Design a nut for the end of an M8 tie rod, sunk in the rear face of an aluminium cylinder cap. There are four on each cylinder, 4,800 a year.

The nut seats on the floor of a round hole 13 mm wide and 17 mm deep; take that floor as zero. A 9 mm hole for the rod continues below it. The rod's thread ends at +12 mm. Nothing may stand above +17 mm, and the hole can't be widened, so no socket fits round the nut.

Nut and rod are locked together with adhesive before fitting. The tool must therefore turn the nut from above, at 9 Nm, and the rod screws into the far block. The clamp load is 5.6 kN at first and about 10 kN at 82 °C. Cleaning water can collect in the hole.

With no room round the nut, the drive has to be in its end. A 12 mm round sleeve fills the 13 mm hole and has a slot across the top for a 2 x 12 mm bit, which the hole keeps centred.

The slot is 2.1 mm wide and 4 mm deep. At 9 Nm each flank takes 900 N at a radius of 5 mm, on about 2 x 4 mm: some 110 MPa. The sleeve is 16 mm long, which leaves 12 mm of whole thread under the slot and keeps the top 1 mm below the face. The thread goes right through, so it is easy to tap.

Free-cutting steel 11SMnPb30 is drilled, tapped, parted off and slotted, then zinc plated against the water. The seat face has no chamfer, because every bit of its 49.5 mm² is needed: 10 kN presses the aluminium with 202 MPa.

The model, in CadQuery:

```python
"""Tie rod nut."""

import cadquery as cq

EDGE = 0.5  # edge break
M8 = 8
SLEEVE_D, SLEEVE_L, SLEEVE_SLOT_W, SLEEVE_SLOT_DEPTH = 12, 16, 2.1, 4

nut = (
    cq.Workplane("XY")
    .circle(SLEEVE_D / 2)
    .extrude(SLEEVE_L)
    .faces(">Z")
    .edges()
    .chamfer(EDGE)
    .faces(">Z")
    .workplane()
    .hole(M8)
    .faces(">Z")
    .workplane()
    .rect(SLEEVE_D, SLEEVE_SLOT_W)
    .cutBlind(-SLEEVE_SLOT_DEPTH)
)

result = nut
```
